A bead extractor dips 96 rod magnets into plastic sleeves. Each magnet hangs from a holder plate by a carrier, and we need 19,200 carriers a year.

Datum: the plate's underside.
- The aluminium plate is 8 mm thick, with 3.0 mm reamed holes 9 mm apart.
- The magnet is 3 mm in diameter and 40 mm long. Its tip must be 97 mm below the datum.
- Carrier and magnet slide through a spindle with a 4.1 mm bore. The spindle turns at up to 3,000 rpm while they stand still.
- The last 41 mm enter a sleeve that narrows from 4.7 to 3.4 mm.
- The tip also pushes the sleeve off, with about 3 N.
- The carrier must not weaken the magnet's field.
- Damp air, with some reagent vapour.

Stainless 316 is practically non-magnetic and stands the damp. I start from bright 3.7 mm rod, whose surface needs no turning. It leaves 0.2 mm all round in the spinning bore.

The upper end is turned to a 2.97 mm shank, 7.5 mm long, which slips into the plate's hole and is bonded. A press fit in every hole could push the plate out of shape. The shoulder sets the depth and takes the 3 N of push, so the bond carries little more than the weight. It is too small to square the rod: a burr of 0.01 mm under one edge of its 3.7 mm face moves the tip by 0.01 x 97 / 3.7 = 0.26 mm, and the sleeve's narrow end leaves the magnet only 0.2 mm all round. So a gauge plate must hold the magnets on their grid while the bond cures.

The lower end is drilled 3.05 mm wide and 8 mm deep for the magnet, which is glued in. With 65 mm below the shoulder, the tip comes to 65 - 8 + 40 = 97 mm. The other 32 mm of magnet stay bare, as the sleeve's narrow end has no room for a wall round it. At 19,200 a year, a rod with two short cuts matters.

The part in FreeCAD (millimetres):

```python
"""Magnet rod."""

import FreeCAD as App
import Part
from FreeCAD import Vector

LEAD_IN = 0.3
ROD_D = 3.7
ROD_SHANK = 2.97
ROD_SHANK_L = 7.5
ROD_L = 65
MAGNET_SEAT = 3.05
MAGNET_HELD = 8

r, shank = ROD_D / 2, ROD_SHANK / 2
# slips into a reamed seat up to its shoulder; the retaining compound cures while a gauge plate holds the holder plate's magnets on their grid
rod = Part.makeCylinder(r, ROD_L, Vector(0, 0, -ROD_L))
rod = rod.multiFuse([
    Part.makeCylinder(shank, ROD_SHANK_L - LEAD_IN),
    Part.makeCone(shank, shank - LEAD_IN, LEAD_IN, Vector(0, 0, ROD_SHANK_L - LEAD_IN)),
])
rod = rod.cut(Part.makeCylinder(MAGNET_SEAT / 2, MAGNET_HELD, Vector(0, 0, -ROD_L)))

result = rod.removeSplitter()
Part.show(result)
```
